Four T-shaped conductors stand face to face in a busbar tee. A separate sheet is needed between neighbours and on both outer faces of the stack. Measure from the crossing of the run's and the branch's centre lines.
- Conductors are 4.5 mm thick at 6 mm pitch, each with 0.5 mm of film all round; with it, every arm is 81 mm wide.
- There must be 1.5 mm of solid insulation between the metal of neighbours at the junction.
- Thicker sleeves begin 176 mm out on the run and 156 mm up the branch, and fill the gap there.
- Resin is poured into both inside corners, in triangles with 20 mm legs, and the sheets must contain it.
- Rubber strips lie on the edges that meet in those corners, from 63 mm outward.
- The stack is clamped and passes its heat sideways; bars may reach 105 °C.
- 2,500 a year.

Film on two neighbours gives 1 mm of the 1.5 mm asked for, so the sheet adds 0.5 mm. That also fills the pitch exactly: 6 - 4.5 - 1 = 0.5 mm. No air is left to hold back the heat. Polyester film of this thickness comes on rolls with an adhesive back, which keeps the sheet in place while the stack is laid up, and a die cuts the outline in one stroke.

The sheet is a T as wide as the wrapped bars, 81 mm. It ends 174 mm out on the run and 154 mm up the branch, 2 mm short of the sleeves; a sheet caught under them would thicken the stack.

A plain T would leave the inside corners open and the resin would run from one gap to the next. A triangular web with 22 mm legs closes each corner, 2 mm longer than the resin's. It ends 62.5 mm out, just before the rubber strips.

The model, in FreeCAD:

```python
"""Junction patch."""

import FreeCAD as App
import Part
from FreeCAD import Vector

MAIN_ARM = 400  # centre to the bars' tips
BRANCH_ARM = 380
BAR_WIDTH = 80
WRAP = 0.5  # two layers of polyester film in the stack, shrink sleeve over the offsets
LAP = 20  # of the sleeves on the film's first layer; also the legs of the resin's triangles
PATCH = 0.5
PATCH_CORNER = LAP + 2  # a web across each inside corner, which holds the filler
FILM_BACK = 204  # from the tip to the end of the film's first layer
PATCH_BACK = FILM_BACK + LAP + 2  # the patches stop short, which leaves room for the sleeves' laps
STACK_EDGE = BAR_WIDTH / 2 + WRAP


def both_sides(half):
    """A closed outline from its half at +x, mirrored to -x."""
    return [*half, *[(-y, z) for y, z in reversed(half)]]


def tee_outline(half, back, web=0):
    """A flat T along the stack, its branch toward +y."""
    run, branch = MAIN_ARM - back, BRANCH_ARM - back
    corner = [(half + web, half), (half, half + web)] if web else [(half, half)]
    return both_sides([(run, -half), (run, half), *corner, (half, branch)])


points = [Vector(x, y, -PATCH / 2) for x, y in tee_outline(STACK_EDGE, PATCH_BACK, PATCH_CORNER)]
outline = Part.makePolygon([*points, points[0]])
patch = Part.Face(outline).extrude(Vector(0, 0, PATCH))

result = patch
Part.show(result)
```
